- **Neighbours, from the end face of the fitting body, outward positive:**
  - body seat: a cone 20° to the axis, 8.4 mm wide at the end face, narrowing to 6.5
  - tube: 6.35 mm outside, stainless, 200 HV at most
  - back ferrule: its nose rests on this part at +2.5 mm; nose 7.3 mm outside, flank 25° to the axis, much harder than the tube
  - nut: a 9.9 mm bore surrounds the rear of this part
- **Job:** seal a gas tube to the body, on both the seat and the tube, when the nut is tightened; also turn the back ferrule's nose inward so that it grips.
- **Motion:** the nut advances 1.59 mm, up to about 1.0 of it on the seat. The part yields and stays on the tube.
- **Load:** about 19 kN in tightening (estimate), then 700 bar.
- **Environment:** inert gas and vacuum, −23 to 204 °C.
- **Quantity:** 5,000 a year.

Two cones do the two jobs. The outer flank is 15°, shallower than the 20° seat, so the nose touches first and closes onto the tube. The nose is 7.3 mm across and sits 1.5 mm inside the seat. It has 1.1 mm of cone ahead of it before the seat narrows to 6.5, enough for the 1.0 mm advance. Its end is a flat land 0.4 mm wide, not a knife edge.

The rear cone is 30°, steeper than the back ferrule's 25°, so that nose is met at its tip and turned inward. With a 7.9 mm mouth and a length of 4.55 mm, the tip lands at +2.5 mm.

The bore is 6.5 mm for the tube. The outside is 9.2 mm, which leaves room in the nut for the rear to flare.

The part is wetted, so it is 316, turned from strain-hardened bar. Bore and both cones are cut in one chucking, to close evenly.

CAD program (FreeCAD, mm):

```python
"""Front ferrule, from its nose at z = 0, with z outward. Finger tight, the nose lies at -1.51 mm from the body's end face."""

from math import radians, tan
import FreeCAD as App
import Part
from FreeCAD import Vector

TUBE_BORE = 6.5  # takes 1/4 in tube to ASTM A269
FERRULE, FERRULE_NOSE = 9.2, 7.3  # each nose stays on its cone through the pull-up
FRONT_LENGTH, FRONT_ANGLE = 4.55, 15
CAM_MOUTH, CAM_ANGLE = 7.9, 30  # cone that turns the back ferrule's nose inward


def taper(large, small, angle=45):
    """Length of a cone between two diameters, at an angle to the axis."""
    return (large - small) / 2 / tan(radians(angle))


def half_section(*points):
    """A face to revolve about z, from (diameter, z) corners."""
    corners = [Vector(d / 2, 0, z) for d, z in points]
    return Part.Face(Part.makePolygon(corners + corners[:1]))


ferrule = half_section(
    (TUBE_BORE, 0), (FERRULE_NOSE, 0), (FERRULE, taper(FERRULE, FERRULE_NOSE, FRONT_ANGLE)),
    (FERRULE, FRONT_LENGTH), (CAM_MOUTH, FRONT_LENGTH),
    (TUBE_BORE, FRONT_LENGTH - taper(CAM_MOUTH, TUBE_BORE, CAM_ANGLE)),
).revolve(Vector(0, 0, 0), Vector(0, 0, 1), 360)

result = ferrule
Part.show(result)
```
